On the piston of a 16 mm air cylinder, a ring magnet (15 mm outside, 10 mm inside, 3 mm thick, magnetised along its axis) slips over a 9.9 mm boss that is 3.1 mm long. Something must keep it there without weakening its field at the switches outside the tube. The part sits on a 4 mm stem between the rod's 5.96 mm shoulder and the boss's face. That face has an O-ring seat in its middle, open to 6.2 mm at the mouth, which the part must also cover. An M4 nut at 1.5 N·m clamps the stack. Make 5,000 a year.

The clamp load is the real task. About 1.5 / (0.2 × 0.004) = 1.9 kN enters from a 5.96 mm shoulder and leaves through a face that only begins at 6.2 mm, so the ring works in shear between them. At 1.5 mm thick that is 1,900 / (π × 6.1 × 1.5) = 66 MPa, which free-cutting brass carries. Brass is also non-magnetic and leaves the magnet's field alone.

The ring is turned and parted off. Its 14 mm diameter overlaps the magnet's 10 mm hole by 2 mm all round and clears the bore by 1 mm. The boss is 0.1 mm longer than the magnet, so the clamp load bypasses the brittle ring.

The hole is 4.1 mm, with its front edge broken by only 0.15 mm. This keeps contact area on the narrow shoulder, where the pressure is already about 150 MPa.

The model, in build123d:

```python
"""Magnet cap."""

from build123d import *

WIDTH = 30
BREAK = 0.3
STEM_HOLE = 4.1
CAP_D, CAP_T, CAP_BREAK = 14, 1.5, 0.15
CAP_OUTSIDE = [(0, CAP_D, BREAK), (CAP_T, CAP_D)]
CAP_INSIDE = [(0, STEM_HOLE, CAP_BREAK), (CAP_T, STEM_HOLE)]


def chamfered(outline):
    """The (x, radius) corners of a turned outline. Beyond its ends lie the end faces, toward the axis."""
    ring = [(outline[0][0], 0), *outline, (outline[-1][0], 0)]
    return broken(ring)[1:-1]


def bored(outline):
    """The (x, radius) corners of a bore. Beyond its ends lie the end faces, away from the axis."""
    ring = [(outline[0][0], 2 * WIDTH), *outline, (outline[-1][0], 2 * WIDTH)]
    return broken(ring)[1:-1]


def broken(ring):
    points = []
    for k, (x, d, *size) in enumerate(ring):
        if not size:
            points.append((x, d / 2))
            continue
        along, across = size[0] if isinstance(size[0], tuple) else size * 2
        for x1, d1, *_ in (ring[k - 1], ring[k + 1]):
            points.append((x + along * ((x1 > x) - (x1 < x)), d / 2 + across * ((d1 > d) - (d1 < d))))
    return points


def half_section(outside, inside=None):
    """The sketch that is revolved about x."""
    outer = chamfered(outside)
    inner = bored(inside) if inside else [(outer[0][0], 0), (outer[-1][0], 0)]
    with BuildSketch() as sketch:
        Polygon(*inner, *outer[::-1], align=None)
    return sketch.sketch


with BuildPart() as cap:
    revolve(half_section(CAP_OUTSIDE, CAP_INSIDE), Axis.X)

result = cap.part
```
